- A pair of these braces the corner where a nozzle head's main plate meets its back plate.
- Datum: the corner itself, y forward from the back plate, x sideways from the main plate, z = 0 on the head's turning axis.
- Both plates are 4 mm stainless. The back plate reaches 61 mm sideways from the corner.
- The main plate has a cut-out from z = −42 to 42 that runs 60 mm forward. Only 38 mm of its height joins the back plate.
- An 80 mm round hub fills the middle, centred on z = 0.
- Hose and cables leave the hub forward and turn sideways about 79 mm from the back plate.
- If the nozzle hits a post, it is pushed sideways with 350 N, 166 mm ahead of the back plate.
- Inside a cover, but damp. 120 a year.

A blow of 350 N at 166 mm bends the corner by 58 N m. Alone, the 38 mm of 4 mm plate that joins there has a section modulus of 100 mm³, which means about 570 MPa: far more than annealed 304 stands without bending.

Two ribs across the corner, one above and one below the hub, change that. Each is 4 mm 304 and 55 mm deep at the back plate. Together they have about 4,000 mm³, and the stress there falls to some 15 MPa. They stop 6 mm short of the back plate's edge, which leaves room for the weld.

Along the main plate they are 63 mm long, 3 mm past the end of the cut-out, so they hand the load to the plate where it has its full height. The free edge slopes from 55 mm down to 5 mm, since the bending falls that way too, and the hose gets room to turn. With their inner faces at z = ±42.5 they clear the hub by 2.5 mm. A 3 mm weld bead on that side would meet the hub, so they are welded on their outer sides only; at the back plate such beads have about 2,100 mm³ and see some 27 MPa. Along the main plate, the upper rib's bead is left out from 10 to 22 mm ahead of the back plate, where a 14 mm boss of the cover stands 1.5 mm from the rib. Both are the same flat laser-cut piece.

The part in build123d (millimetres):

```python
"""Head rib. Braces the main plate (the keel) against the back plate, above and below the hub.

The corner lies at x = 29, y = -702; forward is -y, and sideways from the main plate is -x.
z = 0 is the rib's own middle, which sits 44.5 above or below the head's turning axis.
"""

from build123d import *

PLATE = 4
HEAD_Y = -698
KEEL_X = (29, 33)
HEAD_RIB = (55, 63)
HUB_Y = HEAD_Y - PLATE


def both(u, centre=0):
    return (centre - u, centre + u)


def outline(points):
    """A flat shape through corners (u, v) or (u, v, radius)."""
    face = Face(Wire.make_polygon([p[:2] for p in points]))
    for p in points:
        if len(p) > 2:
            face = face.fillet_2d(p[2], [min(face.vertices(), key=lambda v: (v.center() - Vector(p[:2])).length)])
    return face if face.normal_at().Z > 0 else -face


def slab(face, axis, span, mode=Mode.ADD):
    """A flat shape drawn out along an axis; its two coordinates are the other axes in their order."""
    plane = {"x": Plane.YZ.offset(min(span)), "y": Plane.XZ.offset(-max(span)), "z": Plane.XY.offset(min(span))}[axis]
    extrude(plane * face, amount=abs(span[1] - span[0]), dir=plane.z_dir, mode=mode, clean=False)


x, (across, along) = KEEL_X[0], HEAD_RIB
with BuildPart() as part:
    slab(outline([(x, HUB_Y), (x - across, HUB_Y), (x - across, HUB_Y - 5), (x - 5, HUB_Y - along), (x, HUB_Y - along)]), "z", both(PLATE / 2))

result = part.part
```
